- Holds the rear bearing of a small oil-filled thruster motor, and the motor's round circuit board behind it.
- Heights run from a shoulder in the housing toward the rear. The housing's seat is 37.7 across; a circlip closes it at 6. The circlip's lugs leave an opening of 29.
- Bearing 688 (8 x 16 x 5) lies at 1 to 6, and the shaft ends at 6. The bearing goes in from the motor's side.
- The windings end 1 mm before the shoulder.
- Circuit board: 37 across, its underside at 12, held by one M3 screw in its middle.
- Three motor leads pass to the board at a radius of 14, and oil must flow both ways.
- The propeller pushes the shaft rearward with up to 117 N.
- 140 a year.

The thrust goes through the bearing into this piece and on to the circlip, so it is a disc, 6 thick, that fills the room between shoulder and circlip. Its rim is 37.73, a light press in the seat.

Rim and bearing seat are turned from aluminium in one chucking, which keeps the shaft concentric with the motor. The seat is 15.99 and opens toward the motor. Its ledge meets only the bearing's outer ring, and a recess of 13 keeps the inner ring free.

Behind the ledge a hub, 20 across, closes the seat and clears the circlip's lugs. From it a post of 7 rises to 12 and carries the board on its single M3 screw.

Three holes of 7 at radius 14 let the leads and the oil through. They leave 2.5 mm to the bearing seat and 1.4 mm to the rim.

The part in CadQuery (millimetres):

```python
"""Bearing carrier. The housing's shoulder, from which the brief counts heights, lies at z = 23; z points to the rear."""

import cadquery as cq

SEAT_688 = 15.99
BEARING_Z = (-23, -18, 24)
CARRIER_D = 37.7
CARRIER_Z = (23, 29)
DRIVER_Z = 35
LEAD_R = 14


def cylinder(d, bottom, top):
    return cq.Workplane("XY", origin=(0, 0, bottom)).circle(d / 2).extrude(top - bottom)


low, high = CARRIER_Z

flange = cylinder(CARRIER_D + 0.03, low, high).faces("<Z").edges().chamfer(0.4)
boss = cylinder(20, low + 1, high + 2).faces(">Z").edges().chamfer(0.3)
carrier = flange.union(boss).union(cylinder(7, high + 1, DRIVER_Z))

carrier = (
    carrier.cut(cylinder(SEAT_688, low, BEARING_Z[2] + 5.1))
    .cut(cylinder(13, low, BEARING_Z[2] + 5.6))
    .cut(cylinder(3, low, DRIVER_Z))
)
carrier = carrier.faces("<Z").edges(cq.selectors.RadiusNthSelector(0)).chamfer(0.3)

leads = (
    cq.Workplane("XY", origin=(0, 0, low))
    .polarArray(LEAD_R, 180, 360, 3)
    .circle(7 / 2)
    .extrude(high - low)
)
carrier = carrier.cut(leads)  # oil and the phase leads pass

result = carrier
```
